Design the positive pole of a toy's battery. It stands at the end of an AA cell's tray and leads the current to a fuse.

x is measured from the toy's centre line, z from the tray's floor and depth from the tray's end wall (mm).
- Tray: x −26.3 to −11.5, walls 10.6 high. Ribs at both sides leave a groove 1.0 deep for this part; their faces are at depth 2.15 and stop the cell's shoulder.
- Cell: centre at x −18.9, z 7.15; its plus cap is at least 1 high. A spring pushes it with about 4 N.
- The tray's inner wall, x −11.5 to −10.2, is cut down to z 1.6.
- Fuse leg: 0.5 wire at x −8.5, z 3.9, soldered.
- A cover's ceiling lies at z 7.2 beyond the inner wall.
- 0.37 A running, 0.86 A stalled.
- Pushed in from above, and must stay in.
- 300,000 a year.

One stamping can be plate, bridge and solder tag. I use 0.3 mm brass, which forms and solders well, nickel plated against tarnish.

The plate is 14.9 mm wide, so it wedges in the 14.8 mm tray. Two lanced barbs, bent out by 18 degrees, bite in the grooves against being pulled out. At 10 mm high it ends below the tray's walls.

A shoulder resting on the ribs leaves the tip of a 1 mm cap at depth 1.15. The embossed pip stands 1 mm off the plate and reaches 1.3, so it touches even the shortest cap. A cell put in backwards has a flat end, which stops about 0.85 mm short.

The strip crosses the cut wall and straddles it with a notch. Its top, at z 7.1, lies just under the cover, which holds it down. A 0.7 mm hole takes the fuse's leg.

The model, in build123d:

```python
"""Plus contact. x is the brief's x, y its height z from the tray's floor, and z its depth from the tray's end wall."""

from build123d import *

WALL = 1.2
CELL_D = 14.3
CELL_X = 18.9
TRAY_W = 14.8
TRAY_WALL = 1.3
SLIT_Z = 1.8
BAY_X = CELL_X - TRAY_W / 2 - TRAY_WALL
CELL_Z = CELL_D / 2
SWITCH_COVER_H = 8.4
STRIP_T, PLATE_W, PLATE_H, PLATE_R = 0.3, 14.9, 10, 1.5  # a plate wedges between its tray's walls
PIP_D, PIP_H = 2.2, 1  # reaches past the grooves to a cell's plus (1 high at least)
BARB_X, BARB_Z, BARB_W, BARB_L, BARB_ANGLE = 6, 3.5, 1.2, 3, 18  # lanced barbs that bite into the grooves
TAB_X, EYELET_X, EYELET_D = 7.4, 8.5, 0.7  # the solder tag's inner edge, and its hole
SWITCH_W = 6.9
LEG_WIRE_D = 0.5
UP = (Align.CENTER, Align.CENTER, Align.MIN)
SIDES = (-1, 1)
EYELET_Z = (SWITCH_W + 0.4 + LEG_WIRE_D) / 2  # the height of the fuse's leg
PLUS = ((-1,), SWITCH_COVER_H - WALL - 0.1)


def contact_corners(sides, tab_top):
    """(x, y, radius) round plates that stand behind the cells on the given sides, with a strip toward the middle."""
    near, far = CELL_X - PLATE_W / 2, CELL_X + PLATE_W / 2
    plate = [(near, SLIT_Z, 0.3), (near, 0, 0.5), (far, 0, 0.5), (far, PLATE_H, PLATE_R), (near, PLATE_H, PLATE_R), (near, tab_top, 0.3)]
    tab = [(TAB_X, tab_top, 0.5), (TAB_X, 0, 0.3), (BAY_X - 0.3, 0, 0.5), (BAY_X - 0.3, SLIT_Z, 0.3)]  # straddles the tray's inner wall
    other = [(-x, y, r) for x, y, r in plate[::-1]] if len(sides) == 2 else tab
    side = max(sides)
    return [(side * x, y, r) for x, y, r in plate + other][::side]


def contact_barbs(sides):
    return [(side * CELL_X + way * BARB_X, BARB_Z) for side in sides for way in SIDES]


def contact_eyelets(sides):
    """A contact with one plate is a pole of the battery, and has a hole for the wire that is soldered to it."""
    return [(sides[0] * EYELET_X, EYELET_Z)] if len(sides) == 1 else []


def make_contact(sides, tab_top):
    points = contact_corners(sides, tab_top)
    with BuildPart() as contact:
        with BuildSketch():
            Polygon(*[p[:2] for p in points], align=None)
            for x, y, r in points:
                fillet(vertices().sort_by_distance((x, y, 0))[0], r)
            with Locations(*contact_barbs(sides)):
                Rectangle(BARB_W, BARB_L, mode=Mode.SUBTRACT)
            for at in contact_eyelets(sides):
                with Locations(at):
                    Circle(EYELET_D / 2, mode=Mode.SUBTRACT)
        extrude(amount=STRIP_T)
        with Locations(*[(x, y - BARB_L / 2, STRIP_T / 2) for x, y in contact_barbs(sides)]):
            Box(BARB_W, BARB_L, STRIP_T, rotation=(BARB_ANGLE, 0, 0), align=(Align.CENTER, Align.MIN, Align.CENTER))
        with Locations(*[(side * CELL_X, CELL_Z) for side in sides]):
            with Locations((0, 0, STRIP_T)):
                Cone(PIP_D / 2 + PIP_H, PIP_D / 2, PIP_H, align=UP)
            Cone(PIP_D / 2 + PIP_H, PIP_D / 2, PIP_H, align=UP, mode=Mode.SUBTRACT)
    return contact.part


result = make_contact(*PLUS)
```
